Small brushed motors in a floor robot's gearboxes each need a pinion on their knurled 2 mm shaft. It drives a nylon wheel of module 0.5 with 48 teeth, a pressure angle of 20 degrees, a profile shift of −0.3 and a face 3.6 mm wide, at a centre distance of 15 mm. The ratio must be 4:1. The motor runs at up to 6,000 rpm in a greased, closed case, and the torque peaks at 16 mN·m when a wheel stalls. Three go into each robot, so 900,000 are needed a year.

The ratio and the wheel fix 12 teeth of module 0.5. Unshifted, a 12-tooth pinion is undercut at the root; avoiding that takes a shift of (17 − 12) / 17 = 0.29. I use +0.3, which also cancels the wheel's −0.3 and keeps the centre distance at 15 mm.

At 16 mN·m the tooth carries 16 / 3 = 5.3 N. Over 3.6 mm of face, with a form factor of 0.3, that is about 10 MPa, so moulded acetal is strong enough, and it runs well against nylon. At 900,000 a year a mould is also far cheaper than cutting teeth.

The pinion is 3.9 mm long, 0.3 mm more than the wheel's face, to allow for its position on the shaft. The bore is 1.94 mm, a press fit into which the knurl bites. Its hold at peak torque is to be tested.

CAD program (build123d, mm):

```python
"""Motor pinion."""

from math import acos, cos, degrees, dist, pi, radians, sin, tan
from build123d import *

DRAFT = 0.6
MOTOR_PINION = (0.5, 12, 0.3)
BACKLASH = 0.18  # of the module


def polar(radius, angle, about=(0, 0)):
    return about[0] + radius * cos(radians(angle)), about[1] + radius * sin(radians(angle))


def disc(diameter, at=(0, 0)):
    return Face(Wire.make_circle(diameter / 2, Plane((*at, 0))))


def discs(diameter, points):
    return [disc(diameter, p[:2]) for p in points]


def path(*steps):
    """A closed outline. A step is a point, or (point on the arc, end of the arc)."""
    edges, here = [], steps[0]
    for step in (*steps[1:], steps[0]):
        curved = isinstance(step[0], tuple)
        end = step[1] if curved else step
        if dist(here, end) > 1e-6:
            edges.append(Edge.make_three_point_arc(here, *step) if curved else Edge.make_line(here, end))
        here = end
    face = Face(Wire(edges))
    return face if face.normal_at().Z > 0 else -face


def teeth(module, count, shift):
    """Involute teeth, pressure angle 20 degrees."""
    pitch, alpha = module * count / 2, radians(20)
    base, tip, root = pitch * cos(alpha), pitch + module * (1 + shift), pitch - module * (1.25 - shift)
    thick = module * (pi / 2 + 2 * shift * tan(alpha) - BACKLASH / 2)
    radii = [max(base, root) + (tip - max(base, root)) * f for f in ((0, 0.1, 0.3, 0.65, 1) if count < 30 else (0, 0.45, 1))]
    halves = [degrees(thick / 2 / pitch + tan(alpha) - alpha - tan(acos(base / r)) + acos(base / r)) for r in radii]
    steps = [polar(root, -halves[0])]
    for k in range(count):
        up, down = [[polar(r, 360 * k / count + s * h) for r, h in zip(radii, halves)][::-s] for s in (-1, 1)]
        for flank in (up, down):
            steps += [flank[0], *zip(flank[1::2], flank[2::2])]
        steps += [polar(root, 360 * k / count + halves[0]), polar(root, 360 * (k + 1) / count - halves[0])]
    return path(*steps)


def prisms(outlines, z0, z1, draft=DRAFT):
    """Outlines drawn from level z0 to z1, narrowing by the draft. Steps of 3 mm and less go without."""
    solids = []
    for outline in outlines if isinstance(outlines, list) else [outlines]:
        for face in outline.faces():
            solid = Solid.extrude(Pos(0, 0, z0) * face, (0, 0, z1 - z0))
            if draft and (abs(z1 - z0) > 3.01 or draft != DRAFT):
                sides = [f for f in solid.faces() if abs(f.normal_at().Z) < 0.01]
                solid = solid.draft(sides, Plane((0, 0, z0), z_dir=(0, 0, z1 - z0)), draft)
            solids.append(solid)
    return solids


def rise(outlines, z0, z1, draft=DRAFT):
    add(prisms(outlines, z0, z1, draft))


def sink(outlines, z0, z1, draft=DRAFT):
    add(prisms(outlines, z0, z1, draft), mode=Mode.SUBTRACT)


def holes(diameter, points, z0, z1):
    sink(discs(diameter, points), z0, z1, 0)


size = MOTOR_PINION
length = 3.9
shaft = 2

with BuildPart() as part:
    rise(teeth(*size), 0, length, 0)
    holes(shaft - 0.06, [(0, 0)], 0, length)

result = part.part
```
